An air cylinder on earth moves the lift pins of an etcher's platen, but the rod that carries the pins is live with RF at 13.56 MHz, so the two need an insulating link; 40 are wanted a year. The cylinder's rod, 10 mm across, has an M5 thread 10 mm deep in its end; the live rod's end faces it on the same axis 29 mm higher, 20 mm across, with an M5 thread 7 mm deep. At the lower end of the 30 mm stroke an earthed plate with an 18 mm hole surrounds the link from 13 to 16 mm above the cylinder's rod; the cylinder pushes with 188 N and pulls with 141 N, in air.

The link must insulate and still pull, so I make it in one piece of PEEK, which loses little at RF and is strong enough to carry its own threads. A steel stud in each end would shorten the insulating path.

The body is 16 mm in diameter and 29 mm long, which passes the earthed plate's hole with 1 mm all round. Each end has an M5 stud: 8 mm long for the cylinder's rod and 6 mm for the live rod, whose thread is only 7 mm deep, so both shoulders seat before a stud bottoms.

Pushing loads only the shoulders. Pulling loads the relief behind each thread, 3.8 mm in diameter: 141 N / 11.3 mm² = 12 MPa, where PEEK bears over 90. It is turned from ground rod, so the 16 mm diameter needs no cut.

The part in OpenSCAD (millimetres):

```openscad
// Pin link.

$fn = 96;

PITCH = [[3, 0.5], [4, 0.7], [5, 0.8], [6, 1], [8, 1.25], [10, 1.5], [12, 1.75], [16, 2], [20, 2.5]];
PIN_SUNK = 1;
PIN_LINK_Z = [PIN_SUNK - 66, -36];

function extent(pair) = pair[1] - pair[0];

function reversed(points) = [for (i = [len(points) - 1 : -1 : 0]) points[i]];

// A threaded stud from its shoulder to its tip, with a relief and a lead-in.
function stud_profile(d, root, tip) =
    let (
        pitch = lookup(d, PITCH),
        step = sign(tip - root) * pitch,
        neck = d / 2 - 0.75 * pitch
    )
    [
        [neck, root],
        [neck, root + 2 * step],
        [d / 2, root + 2 * step],
        [d / 2, tip - 0.75 * step],
        [neck, tip],
        [0, tip]
    ];

// A profile of [radius, z], revolved about z.
module turned(profile) {
    rotate_extrude()
        polygon(profile);
}

module link() {
    top = extent(PIN_LINK_Z);
    turned(concat(
        reversed(stud_profile(5, 0, -8)),
        [[8, 0], [8, top]],
        stud_profile(5, top, top + 6)
    ));
}

link();
```
